A satellite antenna must stand at a fixed height above a field robot's deck. Please design the upright that carries it.

- Below: a conical foot with a flat top 30 mm in diameter and a 9 mm hole through its middle. An M8 bolt comes up through the hole and projects 15 mm.
- Above: the antenna, 150 mm in diameter and 0.38 kg, has a 5/8-11 female thread 18 mm deep. It must seat 89 mm above the foot's top, on a shoulder square to the axis.
- The antenna is screwed on and off by hand.
- Jolts of 3 g from any side; rain, sun and fertiliser dust.
- 30 a year.

Both ends are threads on one axis, so this is a turned part. I make it from 24 mm 6061-T6 bar, left at full diameter but for two spanner flats, and anodised. The bar fits within the foot's 30 mm top and leaves a 4 mm wide shoulder around the 5/8 inch stud for the antenna.

Strength is no issue. At 3 g the antenna pushes sideways with 11 N, which is little more than 1 N m at the foot.

The lower end is tapped M8, 18 mm deep. The bolt enters 15 mm, so it tightens the joint before it reaches the bottom. That is nearly two diameters of thread, which suits aluminium.

A smooth bar could only be held by hand while the bolt is tightened. A hand on the antenna's 150 mm rim has six times the leverage of a hand on the 24 mm bar, so unscrewing the antenna could unscrew the post from its bolt instead. The bar therefore has two milled flats, 19 mm across and 12 mm high, starting 10 mm above the foot. A spanner holds the post there while the bolt is tightened to 15 N m with medium thread lock, and again if the antenna ever sticks.

The stud is 15 mm long, 3 mm less than the antenna's thread, so the antenna lands on the shoulder and not on the stud's end. A relief 4 mm long and 12.4 mm in diameter lets the threading tool run out. The tip is chamfered 1.5 mm, to start by hand.

The model, in CadQuery:

```python
"""Antenna post."""

import cadquery as cq

DECK_Z = 750
ANTENNA_Z = 866
MAST_D = 24
MAST_TAP = 18
FLATS = 19  # across, for the spanner that holds the post
FLATS_H = 12
FLATS_Z = 10
STUD_D = 15.875
STUD_L = 15
STUD_RELIEF = 4
STUD_RELIEF_D = 12.4
MAST_FOOT_H = 27
MAST_L = ANTENNA_Z - DECK_Z - MAST_FOOT_H

# Half a section, as (radius, z).
points = [
    (4, 0),
    (MAST_D / 2, 0),
    (MAST_D / 2, MAST_L),
    (STUD_RELIEF_D / 2, MAST_L),
    (STUD_RELIEF_D / 2, MAST_L + STUD_RELIEF),
    (STUD_D / 2, MAST_L + STUD_RELIEF),
    (STUD_D / 2, MAST_L + STUD_L - 1.5),
    (STUD_D / 2 - 1.5, MAST_L + STUD_L),
    (0, MAST_L + STUD_L),
    (0, MAST_TAP),
    (4, MAST_TAP),
]

flats = (
    cq.Workplane("XY", origin=(0, 0, FLATS_Z))
    .pushPoints([(0, s * (FLATS + MAST_D) / 2) for s in (-1, 1)])
    .rect(MAST_D, MAST_D)
    .extrude(FLATS_H)
)

result = (
    cq.Workplane("XZ")
    .polyline(points)
    .close()
    .revolve(360, (0, 0), (0, 1))
    .cut(flats)
)
```
